Two fibre ports on top of a handheld tester need a dust cover that can't be lost. Datum: the case's top face is z = 0, x = 0 is the middle of the window, and y is depth from the front. The window is 52 x 18 mm, centred on y = 21, in a 2.5 mm wall. The ports, 12.8 x 9.3 mm at x = ±13, y = 21, stand 2.5 mm above the top.

Inside, a panel lies from z = -3 to -5. It has a slot 10.4 mm wide, from y = 27.7 rearward, which is open until the rear half of the case closes it. Below the panel there's free room behind the ports down to z = -20. A hinge lug begins 28 mm to one side, and the case front rises at y = 3. The user opens it with one finger, folds it back by about 100 degrees, and plugs in. 5,000 a year, for dusty sites.

Sealing, gripping and hinging all want something soft, so this is one TPE moulding. A skirt 2.5 mm deep is 0.3 mm a side larger than the window and holds by its squeeze; its lower edge is chamfered to start it. A brim 3.5 mm high covers the window's edge and reaches 6 mm in front of it, as a lip for the finger. Flat on the case, this lip would give no hold, as the case front stands 3 mm high only 3 mm before it. So the brim's middle 20 mm rises to z = 7, and its underside there is cut away up to z = 5, from y = 6 to 10: a fingernail goes in through the 2 mm over the case front and under the lip. Behind the cut, 2 mm of brim still lies on the case before the window, against dust. The hood behind is 7.5 mm high and hollow, so it clears the ports.

A tether, 10 mm wide and 1.2 mm thick, runs down through the panel's slot to a T-head 18 mm wide. The head is slid in from the open side and can't pass the slot afterwards. It hangs 11 mm below the panel when the flap is shut. Lifting the skirt clear of the ports takes 5 mm, so 6 mm is left for folding back. A slide in the mould forms tether and head.

CAD program (OpenSCAD, mm):

```openscad
/*
Port flap. z = 0 is the top of the case. A skirt is squeezed into the window;
the tether slides out through the panel as far as its T-head.
*/

$fn = 96;

CASE_H = 138;
PORT_Y = 21;
PANEL_Z = 64;
WINDOW_D = 18;
OPTIC_WINDOW = [-62.5, 52];

FLAP_W = 55;
FLAP_FRONT = 6;
FLAP_BRIM = 3.5;
HOOD_FRONT = 13;
HOOD_H = 7.5;

SKIRT_H = 2.5;
SKIRT_GRIP = 0.3;
SKIRT_CHAMFER = 0.6;
TETHER_Y = 28.5;
TETHER_W = 10;
TETHER_T = 1.2;
TETHER_SLACK = 11;

// the tether's T-head
TOGGLE_W = 18;
TOGGLE_T = 3;

// the brim's middle clears the case front, 3 high, for a fingernail
LIP_W = 20;
LIP_FOOT = 5;
LIP_TOP = 7;
NAIL_ROOM = 4;

TAPER = 3;
HOOD_FILLET = 1;
eps = 0.01;

rear = PORT_Y + WINDOW_D / 2 + 1;
neck = PANEL_Z - CASE_H / 2 - TETHER_SLACK;

// inset of a tapered wall at height z
function draft(z) = z * tan(TAPER);

// a block with rounded corners; wall lists [inset, z] from one end to the other
module rounded_rect(w, d, r, wall) {
    hull()
        for (x = [-1, 1], y = [-1, 1])
            translate([x * (w / 2 - r), y * (d / 2 - r), 0])
                rotate_extrude()
                    polygon(concat(
                        [[0, wall[0][1]]],
                        [for (p = wall) [r - p[0], p[1]]],
                        [[0, wall[len(wall) - 1][1]]]
                    ));
}

module skirt() {
    translate([0, PORT_Y, 0])
        rounded_rect(OPTIC_WINDOW[1] + 2 * SKIRT_GRIP, WINDOW_D + 2 * SKIRT_GRIP, 1, [
            [SKIRT_CHAMFER, -SKIRT_H],
            [0, SKIRT_CHAMFER - SKIRT_H],
            [0, 0]
        ]);
}

module brim() {
    translate([0, (FLAP_FRONT + rear) / 2, 0])
        rounded_rect(FLAP_W, rear - FLAP_FRONT, 2, [[0, 0], [draft(FLAP_BRIM), FLAP_BRIM]]);
}

module hood() {
    steps = 24;
    fillet_z = HOOD_H - HOOD_FILLET;
    fillet_inset = draft(fillet_z) + HOOD_FILLET / cos(TAPER);

    translate([0, (HOOD_FRONT + rear) / 2, 0])
        rounded_rect(FLAP_W - 1.5, rear - HOOD_FRONT, 2, concat(
            [[0, 0]],
            [for (i = [0 : steps])
                let (a = TAPER + (90 - TAPER) * i / steps)
                [fillet_inset - HOOD_FILLET * cos(a), fillet_z + HOOD_FILLET * sin(a)]]
        ));
}

// the raised lip, and the room for a fingernail beneath it
module nail_gap() {
    translate([-LIP_W / 2, FLAP_FRONT - 1, -1])
        cube([LIP_W, NAIL_ROOM + 1, LIP_FOOT + 1]);
}

module lip() {
    translate([-LIP_W / 2, FLAP_FRONT, 0])
        cube([LIP_W, HOOD_FRONT + 1 - FLAP_FRONT, LIP_TOP]);
}

module pocket() {
    h = HOOD_H + 0.7;
    translate([0, PORT_Y, -SKIRT_H])
        rounded_rect(OPTIC_WINDOW[1] - 4, 13, 1, [[draft(-eps), -eps], [draft(h), h]]);
}

module tether() {
    translate([-TETHER_W / 2, TETHER_Y - TETHER_T / 2, neck])
        cube([TETHER_W, TETHER_T, -neck - 2]);
}

module toggle() {
    translate([-TOGGLE_W / 2, TETHER_Y - TETHER_T / 2, neck - TOGGLE_T])
        cube([TOGGLE_W, TOGGLE_T, TOGGLE_T]);
}

union() {
    difference() {
        union() {
            skirt();
            brim();
            hood();
            lip();
        }
        nail_gap();
        pocket();
    }
    tether();
    toggle();
}
```
